Staff reach a water strainer, a brake lever and the battery plugs of a floor-cleaning robot through an opening in its left skin. The opening needs a cover that comes off by hand.

- The skin is flat there, 3 mm thick, of painted ABS.
- The opening is 225 mm long and 125 mm high, with 15 mm corner radii.
- Two M4 threads lie flush in the skin at the opening's mid-height, 13 mm outside its front and rear ends. Their thumb screws have heads 16 mm across, and seat on a collar of 8 mm.
- Keep within 35 mm of the opening's lower edge; the skin ends just below that.
- It sees splashes and light knocks, and must match the skin's look.
- 200 a year.

A flat plate laid over the opening is enough: no hinge, and no formed rebate in the skin. Cut from 3 mm ABS and painted, it matches the skin in colour and swells with it in the heat. CNC routing needs no mould, which suits 200 a year. The plate must not be laser-cut: ABS melts and chars at the edge, and its fumes contain hydrogen cyanide.

The plate laps the opening by 24 mm all round, so it measures 273 × 173 mm. That lap sheds splashes and gives the two screws their place: each 4.5 mm hole lies 11 mm from the plate's end, so the screw's 8 mm collar rests fully on it. The lap also stays inside the room below. Corners of 20 mm radius leave no sharp point to catch a sleeve. The plate stands 3 mm proud of the skin, which I accept for its simplicity.

CAD program (build123d, mm):

```python
"""Side door, in the robot's place: x runs from its middle to the left, y to the rear and z up from the floor. The skin's outer face lies at x = BODY_X."""

from build123d import *

SKIN = 3
BODY_X = 276
SIDE_DOOR, SIDE_DOOR_LAP = (-120, 105, 345, 470), 24  # y and z of the way to strainer, brake lever and battery plugs
CLEAR = {3: 3.4, 4: 4.5, 5: 5.5, 6: 6.6, 8: 9}  # ISO 273 medium
X = Vector(1, 0, 0)
SIDES = (-1, 1)
CUT = Mode.SUBTRACT


def along(x):
    """Sketch plane in y and z, facing +x."""
    return Plane.YZ.offset(x)


def corners(u0, u1, v0, v1):
    return [(u0, v0), (u1, v0), (u1, v1), (u0, v1)]


def outline(points, radius=0, grow=0):
    """A polygon sketch, grown all round, with rounded corners."""
    area = sum(a[0] * b[1] - b[0] * a[1] for a, b in zip(points, [*points[1:], points[0]]))
    with BuildSketch(mode=Mode.PRIVATE) as sketch:
        Polygon(*(points if area > 0 else points[::-1]), align=None)
        if grow:
            offset(amount=grow, kind=Kind.INTERSECTION)
        if radius:
            fillet(sketch.vertices(), radius)
    return sketch.sketch


def bosses(plane, points, diameter, depth, mode=Mode.ADD):
    with BuildSketch(plane, mode=Mode.PRIVATE) as sketch:
        with Locations(*points):
            Circle(diameter / 2)
    extrude(sketch.sketch, amount=depth, dir=plane.z_dir, mode=mode)


def holes(plane, points, diameter, depth):
    bosses(plane, points, diameter, depth, CUT)


SIDE_DOOR_SCREWS = [(y + s * 13, sum(SIDE_DOOR[2:]) / 2) for s, y in zip(SIDES, SIDE_DOOR)]

with BuildPart() as door:
    extrude(along(BODY_X) * outline(corners(*SIDE_DOOR), 20, SIDE_DOOR_LAP), amount=SKIN, dir=X)
    holes(along(BODY_X), SIDE_DOOR_SCREWS, CLEAR[4], SKIN)

result = door.part
```
